Please design the plate that carries a delivery robot's cargo bay, door track and upper frame. Datum: robot axis, +y forward, mm.

M5 posts end under it at (±98, 55), (±120, -110) and start on it at (±154, 30), (±100, 151). The bay's M4 feet: (±42, -144), (±100, -112), (±45, -15), (±105, 90). The track's M4 feet: radius 164, at -29.5, 4, 37.5, 57.7, 91.2 and 124.7 degrees from the rear toward +x. A door lock's 10 mm nose stands at (142, -133).

Covers hang on M3 shoulder screws at (±128, 145), (±40, -191), (±173, -94) above and (±183, -68) below. M4 screws point up at (±185, 68); M3 screws pass up at (±195, -14), (±192, -42). The lugs at (±173, -94) thicken outward. Cables cross at (-160, 62), (-68, 160), (-160, -10).

Payload is 100 N. Covers leave radius 205. Yearly: 2,000.

The screws that hold the covers decide the material. Eight M3 shoulder screws and two M4 screws thread directly into the plate, and 3 mm of steel gives an M3 six turns. So it is a flat 3 mm S235 disc, laser-cut, tapped and zinc plated. Its radius of 204 mm uses nearly all the room, because several cover screws sit within 10 mm of the edge.

The 14 feet of bay and track get M4 nuts pressed in from below, in 5.4 mm holes. They can then be screwed down from above with no spanner underneath.

The lock's nose has a 10.3 mm hole, so a shove on the locked door goes straight into the plate. Two notches, 18 mm wide, clear the thickening lugs at (±173, -94). Posts have 5.5 mm holes, and the three cable holes are 25 mm for grommets.

The part in FreeCAD (millimetres):

```python
"""Cargo floor."""

import math
import FreeCAD as App
import Part
from FreeCAD import Vector

WALL = 3  # outer shells
PLATE_T = 3
FLOOR_R = 204
LUG_W = 14
CLEAR = {3: 3.4, 4: 4.5, 5: 5.5, 6: 6.6}  # clearance holes
CLINCH_HOLE = {3: 4.2, 4: 5.4}


def both(*points):
    """Each point and its mirror image across the robot's middle."""
    return [(side * p[0], *p[1:]) for p in points for side in (-1, 1)]


def polar(r, angle):
    """A point at r from the axis; the angle runs from the rear toward +x, as the door does."""
    return r * math.sin(math.radians(angle)), -r * math.cos(math.radians(angle))


REAR_HIGH = both((183, -68))  # under the cargo floor
FRONT_HIGH, BELLY_HIGH, SURROUND_FEET, SIDE_FEET = both((128, 145)), both((40, -191)), both((173, -94)), [(195, -14), (192, -42)]  # on the cargo floor
KEEPERS = both((185, 68))  # two screws stand up from the cargo floor through lugs of the front shell; the rear shell hides their heads
BAY_BACK = 140
BAY_FEET = both((42, -144), (100, -112), (45, -15), (105, 90))
DOOR_R = 196
TRACK_R, TRACK_SPAN, TRACK_START = 179, 87, -39.5
TRACK_SCREWS = (10, 43.5, 77)  # angles along a track segment
LOCK_ANGLE = 46.8
LOCK_AT = polar(DOOR_R - WALL / 2, LOCK_ANGLE)
LOCK_NOSE = (10, 16)
LOWER_POSTS = both((98, 55), (120, -110))
UPPER_POSTS = both((154, 30), (100, BAY_BACK + 11))
GROMMET_HOLE, TRUNK = 25, (-160, 62)
FLOOR_GROMMETS = [TRUNK, (-68, 160), (-160, -10)]
TRACKS = (TRACK_START, TRACK_START + TRACK_SPAN + 0.2)
TRACK_EAR_R = TRACK_R - 15
TRACK_FEET = [polar(TRACK_EAR_R, start + a) for start in TRACKS for a in TRACK_SCREWS]
FLOOR_NUTS = TRACK_FEET + BAY_FEET
HANGERS = FRONT_HIGH + BELLY_HIGH + SURROUND_FEET + REAR_HIGH


def holes(points, d):
    return [Part.makeCylinder(d / 2, PLATE_T + 2, Vector(x, y, -1)) for x, y in points]


def lug_reliefs(screws):
    """Notches in a plate's edge for the drafted roots of lugs."""
    w, h = LUG_W + 4, 60
    return [Part.makeBox(w, h, PLATE_T + 2, Vector(x - w / 2, y + math.copysign(42, y) - h / 2, -1)) for x, y in screws]


drilled = True

cutters = lug_reliefs(SURROUND_FEET)
cutters += holes(LOWER_POSTS + UPPER_POSTS, CLEAR[5]) + holes(FLOOR_GROMMETS, GROMMET_HOLE)
cutters += holes(FLOOR_NUTS, CLINCH_HOLE[4]) + holes(both(*SIDE_FEET), 4) + holes([LOCK_AT], LOCK_NOSE[0] + 0.3)
if drilled:
    cutters += holes(HANGERS, 3) + holes(KEEPERS, 4)

floor = Part.makeCylinder(FLOOR_R, PLATE_T).cut(cutters).removeSplitter()

result = floor
Part.show(result)
```
